This part round a vacuum pump's first rotor must let it sweep 66 cm³ a turn: the 39 mm, two-vane rotor turns anticlockwise between plates 50 mm apart, with 0.05 mm above it. In mm across and up from the shaft, seen from the second stage, gas enters at a 12 mm port at (−29.9, 8) at the drive end and leaves opposite by a slot 24 to 34 mm out, from 55° to 150°; M6 screws pass at ±(28.6, 16.5), 4 mm dowels at (−32.5, −5.7) and (28.6, −16.5), oil at (30, −5.7), and ballast air at (32.7, 4.6) through a sprung 6 mm ball. The plates are 84 mm across; a 76 x 2 mm O-ring in this part seals the drive end, and one in the plate seals the other. At mid-length a hood on top, held by an M4 screw at (0, 42), stops a 7 mm high outlet cap at (12, 33) after 3 mm of lift; oil at 90 °C, filled to 27.5 mm, must stay on the cap's seat when the level falls; 3,000 a year.

A 50.5 mm bore set 5.7 mm below the shaft leaves 0.05 mm over the rotor and 660 mm² under two level vanes. Two such chambers a turn, 50 mm long, make 66 cm³. Grey iron hones to a smooth track for the vanes. The ring is turned, and its bore is finished on the dowel holes' datum, since an error there would close the gap.

The intake pocket lies just past the gap in the direction of turning, and the delivery pocket just before it. Both are 12 mm deep and milled from the ends.

The outlet cap's seat lies 23 mm above the shaft, from the 33 mm stop less 3 mm of lift and 7 mm of cap. A slot from the rim has its sill at 25 mm. The full sump stands 2.5 mm above that and runs in, and a pool 2 mm deep stays when the level drops.

Ballast air comes along a 4 mm hole that opens into a 7 mm room, and the step between them is the ball's seat.

The part in FreeCAD (millimetres):

```python
"""High stator.

The origin lies on the shaft's axis at the drive end: x is across, y is up in the pump, and z runs along the shaft to the second stage.
So UP and DOWN below point along the shaft, and FAR points up in the pump.
"""

import math

import FreeCAD as App
import Part
from FreeCAD import Vector

UP = Vector(0, 0, 1)
DOWN = Vector(0, 0, -1)
FAR = Vector(0, 1, 0)
NEAR = Vector(0, -1, 0)
PITCH = {2.5: 0.45, 3: 0.5, 4: 0.7, 5: 0.8, 6: 1, 8: 1, 12: 1.5, 14: 1.5}


def Bore(at, way, d, depth, kind="drill"):  # kind: drill, flat, ream or tap
    return Vector(*at), way, d, depth, kind


def polar(r, angle):
    return r * math.cos(math.radians(angle)), r * math.sin(math.radians(angle))


def slope(length, angle):
    return length * math.tan(math.radians(angle))


CORD = 2
GROOVE_W = 2.5
GROOVE_DEEP = 1.55
STACK_D, STACK_RING = 84, 76
ROTOR_D = 39
BORE_D = 50.5
TOP_GAP = 0.05
ECCENTRIC = (BORE_D - ROTOR_D) / 2 - TOP_GAP
HIGH_L = 50
PORT_D = 12
AIR = polar(33, 8)
AIR_D = 4
STACK_SCREWS = [polar(33, a) for a in (30, 210)]
DOWELS = [polar(33, a) for a in (190, 330)]
DOWEL_D = 4
INTAKE = [polar(27.5, 165), polar(23, 130)]
TRANSFER = polar(25, 52)
HIGH_POCKET = 12
OUTLET_Y = 12
OUTLET_SEAT = 23
OUTLET_D = 7
OUTLET_ROOM = 14
INFLOW, INFLOW_W, INFLOW_SILL = (16, 36), 5, OUTLET_SEAT + 2
BALL_ROOM = 7
AIR_ROOM_DEEP = 16
OIL_WAY_R = 30
OIL_WAY_D = 3
OIL_WAY = (OIL_WAY_R, -ECCENTRIC)
STACK_HOLES = [Bore((*p, 0), UP, 6.6, HIGH_L + 0.5) for p in STACK_SCREWS]
DOWEL_HOLES = [Bore((*p, z), way, DOWEL_D, 9, "ream") for z, way in ((0, UP), (HIGH_L, DOWN)) for p in DOWELS]
OUTLET_HOLES = [
    Bore((OUTLET_Y, STACK_D / 2, HIGH_L / 2), NEAR, OUTLET_ROOM, STACK_D / 2 - OUTLET_SEAT, "flat"),
    Bore((OUTLET_Y, OUTLET_SEAT, HIGH_L / 2), NEAR, OUTLET_D, 10),
    Bore((0, STACK_D / 2, HIGH_L / 2), NEAR, 4, 10.5, "tap"),
]
HIGH_HOLES = [
    *STACK_HOLES,
    *DOWEL_HOLES,
    *OUTLET_HOLES,
    Bore((*TRANSFER, HIGH_L), DOWN, PORT_D, HIGH_POCKET, "flat"),
    Bore((*AIR, 0), UP, AIR_D, HIGH_L - AIR_ROOM_DEEP + 1),
    Bore((*AIR, HIGH_L), DOWN, BALL_ROOM, AIR_ROOM_DEEP, "flat"),
    Bore((*OIL_WAY, 0), UP, OIL_WAY_D, HIGH_L + 1),
]


def turned(points):
    """A solid of revolution about z."""
    corners = [Vector(r, 0, z) for r, z in points]
    outline = Part.Face(Part.makePolygon(corners + corners[:1]))
    return outline.revolve(Vector(0, 0, 0), Vector(0, 0, 1), 360)


def tube(outer, inner, length):
    return Part.makeCylinder(outer / 2, length).cut(Part.makeCylinder(inner / 2, length))


def pilot(d, depth, kind):
    """Diameter and depth of the drill that makes a hole, or goes before its tap or reamer."""
    if kind == "tap":
        return d - PITCH[d], depth + 2 * PITCH[d]
    return (round(d - 0.2, 1), depth + 1) if kind == "ream" else (d, depth)


def drill(shape, holes):
    for at, way, hole_d, hole_depth, kind in holes:
        d, depth = pilot(hole_d, hole_depth, kind)
        tip = 0 if kind == "flat" else slope(d / 2, 20)
        # each tool starts 1 mm outside the surface
        outline = [(0, -1), (hole_d / 2, -1), (hole_d / 2, hole_depth), (d / 2, hole_depth), (d / 2, depth), (0, depth + tip)]
        tool = turned(list(dict.fromkeys(outline)))
        tool.Placement = App.Placement(at, App.Rotation(UP, way))
        shape = shape.cut(tool)
    return shape


def slot(a, b, width):
    """A slot face in XY with its end arcs centred on a and b."""
    a, b = Vector(*a), Vector(*b)
    tip = (b - a).normalize() * (width / 2)
    side = Vector(-tip.y, tip.x, 0)
    outline = [
        Part.LineSegment(a - side, b - side),
        Part.Arc(b - side, b + tip, b + side),
        Part.LineSegment(b + side, a + side),
        Part.Arc(a + side, a - tip, a - side),
    ]
    return Part.Face(Part.Wire([e.toShape() for e in outline]))


ring = Part.makeCylinder(STACK_D / 2, HIGH_L)
ring = ring.cut(Part.makeCylinder(BORE_D / 2, HIGH_L + 2, Vector(0, -ECCENTRIC, -1)))
ring = ring.cut(slot(*INTAKE, PORT_D).extrude(UP * HIGH_POCKET))
ring = ring.cut(tube(STACK_RING + CORD + GROOVE_W, STACK_RING + CORD - GROOVE_W, GROOVE_DEEP))
ring = drill(ring, HIGH_HOLES)

# sump oil runs over this sill and covers the outlet valve's seat; a pool stays when the level falls
inflow = slot(*[(x, HIGH_L / 2) for x in INFLOW], INFLOW_W)
inflow.Placement = App.Placement(Vector(0, INFLOW_SILL, 0), App.Rotation(Vector(1, 0, 0), 90))
ring = ring.cut(inflow.extrude(FAR * (STACK_D / 2)))

result = ring.removeSplitter()
Part.show(result)
```
